A metal shield is to decorate the front of a show figure's right thigh, over a painted plastic shell. Three a year.

The shell's front is a plain cylinder, 64.4 mm in outside radius, plus paint. It spans about 60 degrees to each side of the middle. Heights are from the shell's own zero. Its lower edge rises from about 60 in the middle to about 90 at the inner side; its upper edge lies near 340.

Existing holes are given as distance round the curve from the middle (outward positive), measured at a radius of 65.2 mm and not on the shell's skin, and height:
- M3 screws: (36, 272), (-38, 226), (-28, 112) and (18, 116);
- 3.5 mm screws that hold the shell and clamp the shield with it: (0, 145) and (0, 240).

Visitors look at it from a metre away, so it must lie close, without gaps at the rim.

A cylinder unrolls flat. So the shield can be cut from sheet with all its holes and then rolled to one radius, with no forming tool.

I roll it to 64.56 mm inside, which leaves 0.16 mm for paint. At 1.21 mm, 5052-H32 aluminium bends easily and then keeps its shape. Because the sheet stretches outside and shrinks inside, I lay out hole distances on the middle of its thickness, at a radius of 65.2 mm.

The outline is a lopsided oval, about 105 mm round the curve and 217 mm tall. It covers some 92 degrees of the cylinder and stays inside the shell's edges everywhere. Four 3.4 mm holes near the rim pull it down where a gap would show. Two 4 mm holes on the centre line pass the shell's own screws. Anodising gives the metallic finish.

CAD program (build123d, mm):

```python
"""Right thigh plate."""

import math
from collections import namedtuple
from functools import cache
from build123d import *

Y = Vector(0, 1, 0)
Z = Vector(0, 0, 1)
LEAD_IN = 0.3
WALL = 2.4
PLATE_T = 1.21
BOND = 0.16
Greave = namedtuple("Greave", "z lean radius flank rows trim plate rivets mounts side_plates")
GREAVES = {  # rows: height, reach of the inner wing, flare of the cuff
    "thigh": Greave(384, 3, 62, 62, [(-10, 64, 0), (90, 68, 0), (220, 78, 0), (320, 84, 0), (362, 86, 3)],
                    [(62, -14, 7), (112, 190), (85, 352, 5), (-110, 340), (-110, 130), (-34, 70, 60), (24, 48, 50)],
                    [(2, 84, 30), (34, 110, 60), (52, 250, 120), (46, 304, 22), (-4, 300, 56), (-54, 232, 80), (-52, 130, 70), (-34, 88, 30)],
                    [(36, 272), (-38, 226), (-28, 112), (18, 116)], (145, 240),
                    [[(26, 26, 3), (88, 136, 6), (90, 250, 3), (36, 128, 20)]]),
    "shin": Greave(10, 0, 56, 72, [(-10, 68, 8), (12, 66, 6), (48, 60, 0), (200, 65, 0), (290, 67, 0), (360, 69, 0)],
                   [(-95, 0), (72, 0, 6), (68, 50, 40), (90, 230), (74, 300, 40), (56, 356, 8), (22, 308, 50), (-25, 292, 60), (-95, 302)],
                   [(-30, 62, 22), (34, 62, 22), (48, 170, 150), (46, 278, 22), (0, 276, 40), (-50, 200, 70), (-48, 110, 120)],
                   [(32, 252), (-36, 190), (-24, 82), (24, 82)], (125, 220),
                   [[(14, 236, 4), (64, 206, 4), (56, 282, 20), (18, 322, 4)], [(14, 80, 4), (44, 70, 4), (66, 196, 4), (14, 226, 4)]]),
}


def rounded(corners):
    """A face from corners (u, v) or (u, v, radius)."""
    points, runs = [Vector(*c[:2]) for c in corners], []
    for k, (corner, p) in enumerate(zip(corners, points)):
        a, b = (points[k - 1] - p).normalized(), (points[(k + 1) % len(points)] - p).normalized()
        radius, half = corner[2] if len(corner) > 2 else 0, math.radians(a.get_angle(b)) / 2
        back = radius / math.tan(half)
        runs.append((p + a * back, p + (a + b).normalized() * (radius / math.sin(half) - radius), p + b * back) if radius else (p,))
    edges = []
    for run, following in zip(runs, runs[1:] + runs[:1]):
        edges += [Edge.make_three_point_arc(*run)] if len(run) == 3 else []
        edges += [Edge.make_line(run[-1], following[0])] if (run[-1] - following[0]).length > 1e-6 else []
    return Face(Wire(edges))


def polar(radius, angle):
    return radius * math.cos(math.radians(angle)), radius * math.sin(math.radians(angle))


def turned(*profile):
    """A solid of revolution about z from corners (radius, z)."""
    return Solid.revolve(Plane.XZ * rounded(profile), 360, Axis.Z)


def spot(point, z=Z, x=None):
    return Plane(origin=point, z_dir=z, x_dir=x).location


def sink(kind, points, along, d, depth, pitch=0):
    """Holes that start at points and run along a direction. A seat is reamed, and has a flat floor."""
    core, deeper = {"tap": (d - pitch, 3 * pitch), "ream": (d - 0.1, 1), "seat": (d - 0.2, 0.5)}.get(kind, (d, 0))
    depth -= deeper * (kind == "seat")
    mouth = [(d / 2 + LEAD_IN, -0.5), (d / 2 + LEAD_IN, 0), (d / 2, LEAD_IN)] if kind in ("ream", "seat") and d >= 4 else [(d / 2, -0.5)]
    pilot = [(core / 2, depth), (core / 2, depth + deeper)] if deeper else []
    tool = turned((0, -0.5), *mouth, (d / 2, depth), *pilot, (0, depth + deeper + 0.3 * core * (kind not in ("flat", "seat"))))
    add([spot(p, along) * tool for p in points], mode=Mode.SUBTRACT)


def drill(points, along, d, depth):
    sink("drill", points, along, d, depth)


def hoop(points):
    return Wire([Edge.make_spline([Vector(p) for p in points], periodic=True, parameters=list(range(len(points) + 1)))])


def normal_of(place):
    return Plane(place).z_dir


def screw_holes(places, wall=WALL, d=4):
    for place in places:
        drill([(place * Pos(0, 0, wall)).position], -normal_of(place), d, wall + 1)


def on_front(g, u, z, out=0):
    """The place on a leg shell's round front that lies u along its plate from the middle."""
    way = Vector(*polar(1, math.degrees(u / (g.radius + WALL + BOND + PLATE_T / 2)) - 90))
    return spot(way * (g.radius + out) + Z * z, way)


@cache
def oval_plate(name):
    """Sheet, cut flat and rolled to the front of a left leg shell."""
    g = GREAVES[name]
    outline = rounded(g.plate).outer_wire().positions([k / 120 for k in range(120)])
    edge = Face.make_surface_from_curves(*(hoop([on_front(g, p.X, p.Y, out).position for p in outline]).edge() for out in (0, 6)))
    roll = Face.extrude(Edge.make_circle(g.radius + WALL + BOND, start_angle=190, end_angle=350), Z * 400)
    with BuildPart() as plate:
        add(Solid.thicken(min(roll.split(edge, Keep.ALL), key=lambda face: face.area), PLATE_T, -Y))
        screw_holes([on_front(g, *p, WALL + BOND) for p in g.rivets], PLATE_T, 3.4)
        screw_holes([on_front(g, 0, z, WALL + BOND) for z in g.mounts], PLATE_T)
    return plate.part


shape = oval_plate("thigh")

with BuildPart() as piece:
    add(shape.mirror(Plane.YZ))

result = piece.part
```
